- Middle of an aircraft's removable wing; it also closes the body's top.
- Datum: front frame's rear face, centreline, body's cut edge; x aft, z up.
- Rear frame at x 333. Each frame carries 2 mm foam, to be squeezed.
- Wing roots at y ±94: chord 318, 1.3° nose up, trailing edge at x 327, z 7.
- Spar: 24 mm tube, right across, at x 155, z 27.
- M6 screws: from the front at y ±50, z 56; from below at x 272, y ±45, through lengthwise slots in a plate whose top is at z -14.
- Three plugs, 16 × 7, face down at x 272, y -24, 0 and 24, z -12.
- Hangs a receiver and an air sensor inside.
- Keep free for the battery, and for a socket's nuts on the front frame: first 36 mm, y ±38, up to z 70.
- Loads: 80 N a screw at 4 g; 470 N aft at launch.
- 120 a year, outdoors.

This piece joins a wing section to a round-backed body and holds screws from two directions. I print it in PA12: 120 a year don't repay a mould with that many undercuts.

The spar runs through unbroken, so the wing's bending stays in carbon and the shell only holds the tube. A sleeve with a 24.2 bore and a 1.2 wall does that, with a web up to the roof. The walls are 1.2 mm over the body and 1.5 mm in the wing roots.

The ends stop 1.4 mm from the frames, which squeezes the 2 mm foam. The screws go into M6 inserts in 14 mm bosses. The rear bosses are posts that stand on the plate and are webbed to the sides; a bar between them holds the three plugs. Small posts under the roof take the receiver and the sensor. At each root a 5 mm peg clocks the first rib. The front end is cut away 80 mm wide for the battery.

The launch decides how the front bosses are held. The rear screws can slide in their slots, so each front boss takes 235 N. The 2 mm end wall alone is too weak for that: as a strip about 15 mm long and 30 mm wide, fixed at both ends, it would see 235 × 15 / 2 / 20 = 88 MPa, and printed PA12 breaks near 48. So each front boss has two 2 mm webs, one 17 mm out to the side and one 15 mm up to the roof. They run from the end wall back to the boss's rear end, 11.6 mm, and not forward of the wall, where the foam lies; together they see about 235 × 16 / 2 / 90 = 21 MPa.

The part in CadQuery (millimetres):

```python
"""Hump. The middle of the wing, which closes the fuselage between two frames; two thumb screws hold its front from the battery bay, two its back from the camera bay.

Here x points forward from the spinner's tip, and a station is a distance behind that tip; the brief's datum lies at x -470, z 252.
"""

import math
import cadquery as cq

HULL = [
    (39, 24, 278, 325, 2.0, 2.0, 302), (42, 32, 272, 329, 2.0, 2.0, 300), (49, 42, 260, 333, 2.0, 2.0, 297),
    (59, 50, 247, 336, 2.0, 2.0, 293), (72, 56, 235, 338, 2.1, 2.0, 289), (90, 62, 221, 340, 2.1, 2.0, 284),
    (117, 68, 206, 342, 2.1, 2.1, 277), (176, 78, 182, 343, 2.2, 2.4, 264), (250, 86, 156, 343, 2.4, 2.9, 250),
    (325, 89, 133, 342, 2.7, 3.5, 238), (420, 89, 117, 341, 3.0, 4.2, 229), (530, 89, 109, 339, 3.0, 4.6, 224),
    (600, 89, 107, 333, 2.8, 4.6, 222), (670, 89, 106, 319, 2.7, 4.6, 219), (750, 88, 106, 298, 2.7, 4.4, 214),
    (805, 87, 110, 285, 2.7, 3.9, 211), (850, 85, 116, 279, 2.6, 3.4, 211), (950, 79, 132, 274, 2.5, 2.7, 214),
    (1100, 66, 156, 271, 2.4, 2.3, 222), (1250, 51, 179, 267, 2.3, 2.2, 229), (1340, 41, 193, 265, 2.3, 2.2, 233),
    (1405, 33, 202, 264, 2.3, 2.1, 236), (1466, 26, 210, 263, 2.2, 2.0, 239), (1508, 20, 218, 262, 2.1, 2.0, 241),
    (1522, 16, 225, 260, 2.0, 2.0, 243), (1531, 10, 233, 254, 2.0, 2.0, 244), (1536, 3, 241, 247, 2.0, 2.0, 244)]
HULL_WALL = 1.2
HULL_DRAFT = 0.035  # each half leans 2 degrees from the centre seam
SEAM = 0.4  # gap round what comes off
WING_SEAT = (470, 803, 252, 252, 14, 1)
HUMP_ENDS = 1
WING_PLATE_Z = 233
WING_PLATE_THICK = 5
SEAT_PLUG_Y, SEAT_PLUG_Z = 24, 240
FRONT_WING_SCREW = (50, 308)
REAR_WING_SCREW = (742, 45)
TRAILING, TRAILING_Z, INCIDENCE = 797, 259, 1.3
ROOT = 94
PLAN = [(0, 321, 47), (286, 312, 44.5), (572, 303, 42), (700, 298, 41), (800, 289, 40), (900, 277, 38.3),
        (1000, 260, 36), (1100, 239, 33), (1197, 212, 29.3), (1275, 186, 25.6)]  # y, chord, height
ROOT_BLEND = [(55, 8), (68, 6), (78, 3), (85, 1.2), (90, 0.3), (ROOT, 0)]  # y, added height
SKIN, CREST, WEDGE, BACK_SLOPE, BELLY_SLOPE = 0.9, 0.3, 80, 0.232, 0.03
SPAR_X = 172
SPAR_Z = 16.5
CENTRE_SPAR_D = 24
RIB_THICK = 3
ROOT_PEG = (60, 5, 5)
LEAD_WAY, COAX_WAY = (125, 11), (218, 17)
PLUG = (16, 7, 10)
RECEIVER_STATION, RECEIVER_Z, RECEIVER = 690, 288, (44, 44, 13)
SENSOR_STATION, SENSOR_Z, SENSOR = 766, 276, (24, 18, 7)
PILOT_29 = 2.3


def steps(a, b, count):
    return [a + (b - a) * k / count for k in range(count + 1)]


def between(rows, at):
    """The row at `at`, on curves that pass through the given rows and never overshoot them."""
    k = min(max(sum(r[0] <= at for r in rows) - 1, 0), len(rows) - 2)

    def slope(i, c):
        p, q = ((rows[j + 1][c] - rows[j][c]) / (rows[j + 1][0] - rows[j][0]) for j in (max(i - 1, 0), min(i, len(rows) - 2)))
        return 2 * p * q / (p + q) if p * q > 0 else 0
    h = rows[k + 1][0] - rows[k][0]
    return [blend(rows[k][c], h * slope(k, c), rows[k + 1][c], h * slope(k + 1, c), (at - rows[k][0]) / h) for c in range(1, len(rows[0]))]


def blend(a, rise_a, b, rise_b, t):
    return (1 + 2 * t) * (1 - t) ** 2 * a + t * (1 - t) ** 2 * rise_a + t * t * (3 - 2 * t) * b + t * t * (t - 1) * rise_b


def curve(points):
    return cq.Edge.makeSpline(points, parameters=list(range(len(points))))


def outline(a, b):
    """A closed wire: out along the points a, and back along the points b."""
    gaps = [cq.Edge.makeLine(p, q) for p, q in ((a[-1], b[-1]), (b[0], a[0])) if (p - q).Length > 1e-6]
    return cq.Wire.assembleEdges([curve(a), curve(b[::-1]), *gaps])


def rod(a, b, d):
    way = cq.Vector(b) - cq.Vector(a)
    return cq.Solid.makeCylinder(d / 2, way.Length, cq.Vector(a), way)


def block(x0, x1, y0, y1, z0, z1):
    return cq.Solid.makeBox(abs(x1 - x0), abs(y1 - y0), abs(z1 - z0), cq.Vector(min(x0, x1), min(y0, y1), min(z0, z1)))


def group(shapes):
    return cq.Workplane().newObject(shapes)


def hull_normal(station, turn):
    along = hull_point(station + 0.5, turn) - hull_point(station - 0.5, turn)
    return along.cross(hull_point(station, turn - 0.1) - hull_point(station, turn + 0.1)).normalized()


def hull_point(station, turn, inset=0.0):
    """The point `turn` degrees from the top, `inset` under the skin."""
    width, keel, top, full_top, full_keel, mid = between(HULL, station)
    c, s = math.cos(math.radians(turn)), math.sin(math.radians(turn))
    full, high = (full_top, top - mid) if c > 0 else (full_keel, mid - keel)
    r = (abs(c) ** full + abs(s) ** full) ** (-1 / full)
    point = cq.Vector(-station, width * r * s, mid + (high - HULL_DRAFT * width * r * abs(s)) * r * c)
    if not inset:
        return point
    n = hull_normal(station, turn)
    out = cq.Vector(0, n.y, n.z) * (1 if n.y * s + n.z * c > 0 else -1)
    return point - out * (inset / out.Length ** 2)


def hull_side(station, inset=0.0):
    return [hull_point(station, turn, inset) for turn in steps(0, 180, 20)]


def both_sides(points):
    return outline(points, [cq.Vector(p.x, -p.y, p.z) for p in points])


def hull_body(stations, inset=0.0):
    return cq.Solid.makeLoft([both_sides(hull_side(s, inset)) for s in stations])


def cut_body(cut, less=0.0, depth=110):
    first, last, floor, _, radius, way = cut
    return (
        cq.Workplane()
        .box(last - first - 2 * less, 300, depth - 2 * less)
        .edges("|Y").fillet(radius - less)
        .translate((-(first + last) / 2, 0, floor + way * depth / 2))
    )


def foil_z(x, chord, high, side):
    """Height of the upper (1) or lower (-1) surface: round nose, straight back, flat underside."""
    back, crest, wedge = max(chord - x, 0), chord * (1 - CREST), min(WEDGE, 0.38 * chord)
    if side < 0:
        return -(SKIN + BELLY_SLOPE * min(1, 0.4 + high / 45) * x) * (1 - math.exp(-back / 14)) ** 0.5
    slope = min(BACK_SLOPE, 1.2 * high / crest)
    if x <= wedge:
        return SKIN + slope * x
    if x <= crest:
        return blend(SKIN + slope * wedge, slope * (crest - wedge), high, 0, (x - wedge) / (crest - wedge))
    round_nose = (1 - (1 - back / (chord - crest)) ** 2) ** 0.5
    return high * round_nose * (0.75 + 0.25 * round_nose)


def foil(chord, high, side, aft=0.0, inset=0.0, y=0.0):
    """Points from the leading edge to x = aft, `inset` under the surface."""
    points = [cq.Vector(chord - inset, y, 0)]
    for s in steps(0, 1, 22)[1:]:
        x = chord - (chord - aft) * s * s
        z = foil_z(x, chord, high, side)
        slope = math.atan2(abs(z) - abs(foil_z(x + 0.01, chord, high, side)), 0.01)
        if s < 1:
            points.append(cq.Vector(x - inset * math.sin(slope), y, z - side * inset * math.cos(slope)))
        else:
            points.append(cq.Vector(x, y, z - side * inset / math.cos(slope)))
    return points


def room_section(chord, high, aft, wall, y=0.0):
    """The hollow of a printed wing piece, with a blunt nose."""
    roof = foil(chord, high, 1, aft, wall, y)[3:]
    return outline(roof, [cq.Vector(p.x, y, foil_z(p.x, chord, high, -1) + wall) for p in roof])


WING = cq.Location((-TRAILING, 0, TRAILING_Z), (0, 1, 0), -INCIDENCE)


def both_wings(shape):
    right = shape.moved(WING)
    return group([right, right.mirror("XZ")])


# Where the boxed units are screwed down
HUMP_EARS = [
    cq.Location((-station, way * (size[0] / 2 + 5), z))
    for station, z, size in ((RECEIVER_STATION, RECEIVER_Z, RECEIVER), (SENSOR_STATION, SENSOR_Z, SENSOR))
    for way in (1, -1)]

first, last, seat = WING_SEAT[:3]
stations = steps(first - 8, last + 8, 14)
root = cq.Solid.makeLoft([outline(*(foil(between(PLAN, y)[0], between(PLAN, y)[1] + swell, side, y=y) for side in (1, -1))) for y, swell in ROOT_BLEND])
room = cq.Solid.makeLoft([room_section(between(PLAN, y)[0], between(PLAN, y)[1] + swell, 16, 1.5, y) for y, swell in (*ROOT_BLEND[:-1], (ROOT - 1.5, 0))], True)
room = room.fuse(*(rod((x, 60, z), (x, ROOT + 20, z), 16) for x, z in (LEAD_WAY, COAX_WAY)))
front_y, front_z = FRONT_WING_SCREW
bosses = [cq.Location((-first, side * front_y, front_z), (0, 1, 0), -90) for side in (1, -1)]
(station, screw_y), foot = REAR_WING_SCREW, WING_PLATE_Z + WING_PLATE_THICK
posts = [cq.Location((-station, side * screw_y, foot)) for side in (1, -1)]
ends = (first + HUMP_ENDS, last - HUMP_ENDS, *WING_SEAT[2:])
web = block(SPAR_X - HULL_WALL / 2, SPAR_X + HULL_WALL / 2, -90, 90, SPAR_Z, 100).moved(WING)
inside = cut_body(ends, SEAM + 2).union(block(-first - 15, -last + 15, -100, 100, seat - 5, seat + 10)).cut(web)

hump = cq.Workplane(obj=hull_body(stations)).intersect(cut_body(ends, SEAM))
hump = hump.union(both_wings(root))
hump = hump.cut(cq.Workplane(obj=hull_body(stations, HULL_WALL)).intersect(inside))
hump = hump.cut(both_wings(room))
hump = hump.union(rod((SPAR_X, 1 - ROOT, SPAR_Z), (SPAR_X, ROOT - 1, SPAR_Z), CENTRE_SPAR_D + 2.6).moved(WING))
hump = hump.union(group([rod((0, 0, 0), (0, 0, 15), 14).moved(boss) for boss in bosses]))
hump = hump.union(group([
    rod((ROOT_PEG[0], side * (ROOT - 1), ROOT_PEG[1]), (ROOT_PEG[0], side * (ROOT + RIB_THICK), ROOT_PEG[1]), ROOT_PEG[2]).moved(WING)
    for side in (1, -1)]))

roof = hull_body(stations, HULL_WALL / 2)  # posts for the satellite receiver and the air-speed sensor
hump = hump.union(group([rod((0, 0, 2), (0, 0, 40), 7).moved(ear).intersect(roof) for ear in HUMP_EARS]))
hump = hump.cut(group([rod((0, 0, 2), (0, 0, 11), PILOT_29).moved(ear) for ear in HUMP_EARS]))

# the rear screws' posts, webbed to the sides, and the bar for the plugs
hump = hump.union(group([rod((0, 0, 0), (0, 0, 80), 14).moved(post).intersect(roof) for post in posts]))
hump = hump.union(group([
    block(-station - 0.8, -station + 0.8, side * screw_y, side * ROOT, seat + 2, seat + 70).intersect(roof)
    for side in (1, -1)]))

# webs from each front boss to the side and to the roof, for the launch; they start in the end wall
hump = hump.union(group([
    block(-first - 15, -first - 3, side * front_y, side * ROOT, front_z - 1, front_z + 1).intersect(roof)
    for side in (1, -1)]))
hump = hump.union(group([
    block(-first - 15, -first - 3, side * front_y - 1, side * front_y + 1, front_z, front_z + 40).intersect(roof)
    for side in (1, -1)]))

hump = hump.union(block(-station - 5.5, -station + 5.5, -screw_y, screw_y, SEAT_PLUG_Z + 0.2, SEAT_PLUG_Z + 9))
hump = hump.cut(group([
    block(-station - PLUG[1] / 2 - 0.1, -station + PLUG[1] / 2 + 0.1,
          y - PLUG[0] / 2 - 0.1, y + PLUG[0] / 2 + 0.1, SEAT_PLUG_Z - 12, SEAT_PLUG_Z + 12)
    for y in (SEAT_PLUG_Y, -SEAT_PLUG_Y, 0)]))
hump = hump.cut(group([rod((0, 0, 0), (0, 0, 16), 7).moved(place) for place in bosses + posts]))
hump = hump.cut(rod((SPAR_X, -120, SPAR_Z), (SPAR_X, 120, SPAR_Z), CENTRE_SPAR_D + 0.2).moved(WING))

# room for the rear pack and the arming socket's nuts
hump = hump.cut(
    cq.Workplane()
    .box(25, 80, 102, centered=(False, True, True))
    .edges("|X").fillet(6)
    .translate((-first - 20, 0, seat + 22))
)

result = hump
```
